Please design the middle layer of a 32 x 32 mm vacuum lift stage. Datum: bottom centre, z up. Spring sheets are clamped on both faces, their leaves free inside x ±10.5; the lower ones rise 0.11 mm. Inside, a drive 28.4 x 6 mm, its upright corners bevelled 1 mm, lies along x, and a carriage 5 x 25 mm, 8.1 mm high, moves: two legs beyond y ±7, joined by a bridge above z 6.1 that the drive lifts. The frame must match the carriage's height within 0.01 mm. A sensor board, 16 x 4.8 x 0.8 mm, stands with its back at y -4.4 and lower edge at z 0.9, shedding 0.15 W. A 1.5 mm cable in a 2.2 mm sleeve enters from -x at y -6.9, z 2, under a 3 x 7 mm bar with M1.6 screws at (-13, -8.9) and (-13, -4.9). M1.6 screws enter both faces at (±8, ±13.4); others pass on a 24 mm square. Press-fit 2 mm dowels: (13, -7), (-13, 7). Pulls reach 40 N. Yearly need: 500.

Aluminium 7075 is light, carries the board's heat and mills well. The frame is milled, drilled and tapped, with the cable hole from the side, and both faces are lapped to 8.1 mm.

A square opening for the drive would leave no metal for screws. The opening is a cross instead: 21 mm square, with arms reaching 29.4 mm. That leaves 1.3 mm walls at the arms and solid corners for screws and dowels.

A 1 mm rib between drive and board takes the heat, and a shelf at z 0.9 sets the board's height. Rib and shelf start 0.2 mm above the bottom face, so the lower leaves can rise under them.

The cable's 1.6 mm hole breaks out at the top of a ledge at z 2.5, which makes an open groove 1.3 mm deep, so the bar above can squeeze the cable. A matching pocket opposite only saves mass. Tapped holes run right through, so one vented screw is enough to empty each.

The model, in build123d:

```python
"""Frame."""

from build123d import *

SIDE = 32
CORNER_R = 0.6
BASE_T = 3.3
GUIDE_T = 0.2
FRAME_H = 8.1
FRAME_Z = BASE_T + GUIDE_T
BODY_SCREWS, MOUNT_HOLES = (16, 26.8), (24, 24)  # pitches; the outer four run through, for the user's M1.6 x 16 cap screws
ROOM, ROOM_W, BAY_W, WING_X, WING_W, ROOM_R = 29.4, 21, 11, 10.5, 6.8, 1.6  # cross-shaped room inside
DOWELS = [(13, -7), (-13, 7)]
DOWEL_TIGHT = 2
THREAD = 1.6
CLEAR = 1.8
BOARD = (16, 4.8, 0.8)
RIB_T = 1
RIB_CLEAR = 0.2
SHELF_H = 0.9
RIB_Y = -WING_W / 2 - RIB_T
BOARD_FACE_Y = RIB_Y - BOARD[2]
CABLE_HOLE = 1.6
CABLE_Y = -6.9
CABLE_Z = 5.5
LEDGE_H = 2.5  # the clamp flattens the jacket and the folded-back braid to 1.3, by an eighth of their section
BAR_X, BAR_W, BAR_PITCH, BAR_PLAY = -13, 3, 4, 0.2  # cable clamp
PASSAGE = (5.8, 7.9)  # leads the cores from the clamp to the board, and the drive's leads round the rib
SLEEVE_D = 2.2
SLEEVE_SEAT = 1.5
UP = (Align.CENTER, Align.CENTER, Align.MIN)


def corners(pitch):
    return [(sx * pitch[0] / 2, sy * pitch[1] / 2) for sx, sy in ((-1, -1), (1, -1), (1, 1), (-1, 1))]


BAR_SCREWS = [(BAR_X, CABLE_Y - BAR_PITCH / 2), (BAR_X, CABLE_Y + BAR_PITCH / 2)]


def body_outline():
    with BuildSketch() as outline:
        RectangleRounded(SIDE, SIDE, CORNER_R)
    return outline.sketch


def room_outline(front=-ROOM / 2, rear=ROOM / 2):
    """The room for the moving parts, with bays for the carriage's legs and wings for the drive; or its part on one side of the rib."""
    with BuildSketch() as room:
        for width, depth in ((2 * WING_X, ROOM_W), (BAY_W, ROOM), (ROOM, WING_W)):
            near, far = max(front, -depth / 2), min(rear, depth / 2)
            if near < far:
                with Locations((0, near)):
                    RectangleRounded(width, far - near, ROOM_R, align=UP[1:])
    return room.sketch


def frame_pockets():
    """Outline and floor of the pockets above the rib, behind it, for the board, before its shelf, for the cable clamp, and its twin that saves mass."""
    width = BAR_W + 2 * BAR_PLAY
    with BuildSketch() as cable:
        with Locations((BAR_X, CABLE_Y)):
            RectangleRounded(width, BAR_PITCH + width, ROOM_R)
        with Locations((BAR_X - width / 2, 0)):
            RectangleRounded(*PASSAGE, ROOM_R, align=(Align.MIN, Align.MAX))
    return [(room_outline(), SHELF_H + BOARD[1]), (room_outline(front=-WING_W / 2), 0), (room_outline(rear=RIB_Y), SHELF_H),
            (room_outline(rear=BOARD_FACE_Y), 0), (cable.sketch, LEDGE_H), (Rot(Z=180) * cable.sketch, LEDGE_H)]


with BuildPart() as frame:
    extrude(body_outline(), FRAME_H)
    for outline, floor in frame_pockets():
        extrude(Pos(Z=floor) * outline, FRAME_H, mode=Mode.SUBTRACT)
    extrude(room_outline(), RIB_CLEAR, mode=Mode.SUBTRACT)
    with Locations(*DOWELS):
        Hole(DOWEL_TIGHT / 2)
    with Locations(*corners(BODY_SCREWS), *BAR_SCREWS):
        Hole(THREAD / 2)
    with Locations(*corners(MOUNT_HOLES)):
        Hole(CLEAR / 2)
    with Locations(Location((-SIDE / 2, CABLE_Y, CABLE_Z - FRAME_Z), (0, -90, 0))):
        CounterBoreHole(CABLE_HOLE / 2, SLEEVE_D / 2, SLEEVE_SEAT, SIDE / 2)

result = frame.part
```
